Design the seal between the floor of a robot mower and its battery hatch. All positions count from the middle of the battery bay.

- Bay opening in the floor: 100 x 43 mm, corner radius 6.
- Hatch: 132 x 71 mm, corner radius 12.
- Six collars of the hatch, 7 mm across, stand at (±57, ±16) and (0, ±28.2). They hold hatch and floor 1.3 mm apart, and the screws pass through them.
- Both faces are flat mouldings of glass-filled plastic, which may warp by some tenths of a millimetre.
- Splash water and wet grass from below, IP44.
- The hatch is opened only to change the battery.
- 30,000 a year.

Warped faces and only six screws call for a seal that is soft and thick compared with the warp. Closed-cell EPDM foam 2 mm thick, squeezed to the given 1.3 mm, loses 35% of its height and still fills a gap some tenths wider. Closed cells don't soak up water at the cut edge.

The outline follows the hatch and the window follows the bay, so the band is 14 to 16 mm wide. That width matters at the collars: beside the middle ones 3.1 mm of foam is left toward the bay, an unbroken ring inside all six screws.

The holes are 7.2 mm, which slip over the 7 mm collars. The collars thus centre the gasket on the hatch. One stroke of a steel-rule die cuts outline, window and holes from sheet.

CAD program (OpenSCAD, mm):

```openscad
// Hatch gasket. y counts from the mower's rear axle, so the middle of the battery bay lies at y = 47; z = 0 is the gasket's underside.

$fn = 96;

BATTERY = [96, 39];
BATTERY_Y = 47;
HATCH = [132, 71];
HATCH_SCREWS = [for (p = [[-57, 16], [0, 28.2], [57, 16]], side = [-1, 1]) [p[0], BATTERY_Y + side * p[1]]];
GASKET_T = 2;
HATCH_R = 12;
WINDOW_R = 6;
SCREW_HOLE_D = 7.2;
eps = 0.01;

module oblong(size, radius) {
    offset(r = radius)
        square([size[0] - 2 * radius, size[1] - 2 * radius], center = true);
}

// outline, window and holes
module make_gasket() {
    difference() {
        translate([0, BATTERY_Y, 0])
            linear_extrude(GASKET_T)
                oblong(HATCH, HATCH_R);

        translate([0, BATTERY_Y, -eps])
            linear_extrude(GASKET_T + 2 * eps)
                oblong([BATTERY[0] + 4, BATTERY[1] + 4], WINDOW_R);

        for (p = HATCH_SCREWS)
            translate([p[0], p[1], -eps])
                cylinder(d = SCREW_HOLE_D, h = GASKET_T + 2 * eps);
    }
}

make_gasket();
```
